The top cover of a 540 × 640 mm medical cabinet has to shed fluids, survive disinfectant and look finished; 150 are made a year. Positions are from the cabinet's front middle, with heights above its frame's top plate. A support surface lies at 60 mm, cut away within x ±123 from the front to y 285 and within x −165 to −15 behind y 483, and two 30 mm pillars end at 70 mm, at x ±35, y 208, with M6 bolts. They carry a screen whose 250 × 120 mm foot also takes M4 screws at x ±90, y 173, and whose cable drops between the pillars. A tower covers x −171.5 to −8.5, y 450 to 630. Its spine and laser pass up within x −138 to −30, y 505 to 610, with cables on both sides. M4 screws hold the cover at x −150 and −30, y 468, and a parking stud at x 30, y 420. Three 20 mm rail posts leave the front at x 0, height 52, and x ±206, height 27.6. Hands lean on it with 200 N.

At 150 a year a cover this large does not earn an injection mould, so it is vacuum-formed from 3 mm ABS over one simple tool. Forming asks for 3° draft on the walls and generous radii: 7 mm round the outer edge and 20 mm where the surfaces change height.

The main top lies at 63 mm, on the support surface. A plinth rises 10 mm more to meet the pillars, and lifts the screen's foot above spilled fluid. Its sides slope at 35°, which forms easily and wipes clean. The slopes and radii take 41 mm of its width: at 276 mm its flat top would be only 235 mm wide, and the screen's foot would overhang it by nearly 8 mm on each side, over a crevice that does not wipe clean. So the plinth is 296 mm wide. Its 255 mm of flat top carries the whole foot, and a fine bead of silicone seals the foot's edge. The rim stands 2 mm outside the cabinet all round, so drips fall clear of the joint.

A router then opens a 144 × 134 mm window for the tower, at least 9 mm inside the tower's own outline, so that the cut edge is hidden. The tower stands 0.5 mm above the flat top, so spilled fluid can run under it, and would go through a plain window onto live parts. An ABS strip 3 mm thick and 10 mm high, cemented upright on the top all round the window's edge, holds it back. The post holes are 21 mm, so the rail's pull does not reach the plastic; soft silicone closes the 0.5 mm gap round each post, where fluid running down the front would get in. On the main top the leaning load goes to the supports beneath. The plinth has none in front of the screen's foot: there 200 N would press the bare 3 mm ABS, about 147 × 267 mm, down by some 5 mm. So a 2 mm aluminium plate, 240 mm wide and reaching from y 10 to 160, is bonded under the plinth's top; it cuts that to under 1 mm. The plate is a piece of its own, asked of the support surface's designer, who can cut it from the 2 mm aluminium left over where that surface is cut away.

The part in build123d (millimetres):

```python
"""Deck."""

import math
from build123d import *

WIDTH = 540
DEPTH = 640
MIDDLE = DEPTH / 2
PLATE = 5  # frame plates
TOP_Z = 1004
FRAME_TOP = TOP_Z + PLATE
SHELL = 3
FORM_DRAFT = 3
DECK_TOP, PLINTH_TOP, DECK_LAP, DECK_CORNER, DECK_EDGE = 1072, 1082, 2, 14, 7
PLINTH_W, PLINTH_D, PLINTH_SLOPE = 296, 300, 35  # its flat top carries the whole of the screen's foot
RAIL_R = 520
RAIL_TILT = 45
WAIST_L = 40
RAIL_Y, RAIL_Z, RAIL_POST_D, RAIL_POST_ANGLE = -62, 1061, 20, 21
RAIL_SAG = RAIL_R * (1 - math.cos(math.radians(RAIL_POST_ANGLE)))
RAIL_POSTS = [(0, RAIL_Y, RAIL_Z)] + [
    (side * (WAIST_L / 2 + RAIL_R * math.sin(math.radians(RAIL_POST_ANGLE))), RAIL_Y + RAIL_SAG * math.cos(math.radians(RAIL_TILT)),
     RAIL_Z - RAIL_SAG * math.sin(math.radians(RAIL_TILT)))
    for side in (-1, 1)
]
HINGE_Y = 208
FOOT_SCREW_X = 35
CABLE_WAY = 16
PLATE_SCREWS = [(x, -35) for x in (-90, 90)]
TOWER_WAY = ((-162, -18), (486, 620))  # opening in the deck
UPSTAND_T, UPSTAND_H = 3, 10  # the strip cemented round that opening
DECK_SCREWS = [(-150, 468), (-30, 468)]
PARK_AT = (30, 420)  # where the barrel is stowed on the deck
CLEAR = {2: 2.4, 3: 3.4, 4: 4.5, 5: 5.5, 6: 6.6, 8: 9, 12: 13.5}
DOWN = (Align.CENTER, Align.CENTER, Align.MAX)


def facing(origin, normal, x_dir=None):
    """A place whose z points out of the face."""
    return Location(Plane(origin, x_dir=x_dir, z_dir=normal))


def bore(d, depth):
    """A blind hole down from each current location."""
    Cylinder(d / 2, depth, align=DOWN, mode=Mode.SUBTRACT)


def slab(x, y, z, mode=Mode.ADD):
    """A block between two x, two y and two z."""
    with Locations((x[0], y[0], z[0])):
        Box(x[1] - x[0], y[1] - y[0], z[1] - z[0], align=Align.MIN, mode=mode)


def span(width, about=0):
    return about - width / 2, about + width / 2


def rounded(x, y, radius):
    """A rectangle between two x and two y, with round corners."""
    with BuildSketch() as sketch:
        with Locations((sum(x) / 2, sum(y) / 2)):
            RectangleRounded(x[1] - x[0], y[1] - y[0], radius)
    return sketch.sketch


def taper(height, draft):
    return height * math.tan(math.radians(draft))


def deck_body(wall=0, below=0):
    """The deck, with the screen's plinth flush with its front."""
    grow, low, high = taper(below, FORM_DRAFT) - wall, DECK_TOP - FRAME_TOP - wall, PLINTH_TOP - FRAME_TOP - wall
    back = wall * math.tan(math.radians(PLINTH_SLOPE / 2))
    with BuildPart() as relief:
        slab(span(2 * WIDTH), span(2 * DEPTH, MIDDLE), (low, high + 1))
        extrude(Pos(0, 0, low) * rounded(span(PLINTH_W - 2 * back), (-100, PLINTH_D - back), 40 - back), high - low + 1, taper=90 - PLINTH_SLOPE, mode=Mode.SUBTRACT)
    with BuildPart() as body:
        plan = rounded(span(WIDTH + 2 * (DECK_LAP + grow)), span(DEPTH + 2 * (DECK_LAP + grow), MIDDLE), DECK_CORNER + grow)
        extrude(Pos(0, 0, -below) * plan, high + below, taper=FORM_DRAFT)
        add(relief.part, mode=Mode.SUBTRACT)
        fillet(body.edges().filter_by(lambda e: abs(e.center().Z - low) < 0.01 and abs(e.center().X) < PLINTH_W / 2 + 1 and 20 < e.center().Y < PLINTH_D + 1), 20 + wall)
        fillet(body.faces().sort_by(Axis.Z)[-1].edges().filter_by(lambda e: e.center().Y > 20), 20 - wall)
        fillet(body.edges().filter_by(lambda e: e.center().Z > low - 0.01 and not (abs(e.center().X) < WIDTH / 2 - 20 and 20 < e.center().Y < DEPTH - 20)), DECK_EDGE - wall)
    return body.part


def tower_way(grow=0):
    """The tower's opening, or the outside of the strip round it."""
    (left, right), (front, back) = TOWER_WAY
    return rounded((left - grow, right + grow), (front - grow, back + grow), 5 + grow)


with BuildPart() as deck:
    add(deck_body())
    add(deck_body(SHELL, 1), mode=Mode.SUBTRACT)  # an aluminium plate is bonded under the plinth's top
    extrude(Pos(0, 0, DECK_TOP - FRAME_TOP) * tower_way(UPSTAND_T), UPSTAND_H)  # holds back spilled fluid
    extrude(tower_way(), 100, mode=Mode.SUBTRACT)
    with Locations(*DECK_SCREWS, PARK_AT, *[(x, HINGE_Y + y) for x, y in PLATE_SCREWS]):
        Hole(CLEAR[4] / 2)
    with Locations((-FOOT_SCREW_X, HINGE_Y), (FOOT_SCREW_X, HINGE_Y)):
        Hole(CLEAR[6] / 2)
    with Locations((0, HINGE_Y)):
        Hole(CABLE_WAY / 2)
    with Locations(*[facing((x, -DECK_LAP, z - FRAME_TOP), (0, -1, 0)) for x, _, z in RAIL_POSTS]):
        bore(RAIL_POST_D + 1, 10)  # sealed round the posts with soft silicone

result = deck.part
```
